Four of these stand a 101 kg farm drone on soil, concrete and wet panels' edges, so we need 12,000 a year. Each sits on a level run of 30 mm aluminium tube whose axis has to ride 24 mm above the ground. The shortest straight run is 45 mm long; bends of 68 mm centre-line radius begin at both ends of it. The foot goes on from the tube's open end and has to pass such bends on its way. Standing with a full tank, it carries about 300 N at the front and 200 N at the rear, and more on landing. It must not creep along the tube or turn loose. Expect sun, mud and 0 to 40 °C.

The foot has to stretch round a bend and then grip, which points to rubber. EPDM stands sun and water. It is pressed in a two-part mould over a core pin.

The bore is 29.2 mm on the 30 mm tube, so the rubber's own tension holds it without glue or a clamp. The outside is 48 mm, which puts the tube's axis at the required 24 mm. At 44 mm long it just fits the shortest straight.

Four ribs run round it, with grooves 5 mm deep between them. The ribs give under a landing and bite into soft ground. Below the grooves 4.4 mm of rubber remains, enough to keep the sleeve whole while it is pushed on. Being round, it works in any position on the tube.

The part in build123d (millimetres):

```python
"""Foot."""

import math
from build123d import *

HOOP_D = 30
FOOT_D = 48
FOOT_L = 44


def outline(corners, plane=Plane.XY):
    """A face through corners (u, v) or (u, v, radius)."""
    spots, edges, ends = [Vector(c[0], c[1]) for c in corners], [], []
    for k, (corner, p) in enumerate(zip(corners, spots)):
        a, b = (spots[k - 1] - p).normalized(), (spots[(k + 1) % len(spots)] - p).normalized()
        r, half = corner[2] if len(corner) > 2 else 0, math.radians(a.get_angle(b)) / 2
        ends.append((p + a * r / math.tan(half), p + (a + b).normalized() * (r / math.sin(half) - r), p + b * r / math.tan(half)) if r else (p, None, p))
    for k, (start, middle, end) in enumerate(ends):
        if (start - ends[k - 1][2]).length > 1e-6:
            edges.append(Edge.make_line(ends[k - 1][2], start))
        if middle is not None:
            edges.append(Edge.make_three_point_arc(start, middle, end))
    return plane.location * Face(Wire(edges))


def turned(profile, at=Location(), mode=Mode.ADD):
    """Revolves (radius, height) corners about the z axis of at."""
    revolve(at * outline(profile, Plane.XZ), Axis.Z.located(at), mode=mode)


def foot_profile():
    ribs, pitch, bore = [], FOOT_L / 4, HOOP_D / 2 - 0.4
    for z in (pitch * k - FOOT_L / 2 for k in range(4)):
        ribs += [(19, z + 2), (FOOT_D / 2, z + 3, 1.5), (FOOT_D / 2, z + pitch - 3, 1.5), (19, z + pitch - 2)]
    return [(bore, -FOOT_L / 2), (19, -FOOT_L / 2), *ribs, (19, FOOT_L / 2), (bore, FOOT_L / 2)]


profile = foot_profile()

with BuildPart() as part:
    turned(profile)

result = part.part
```
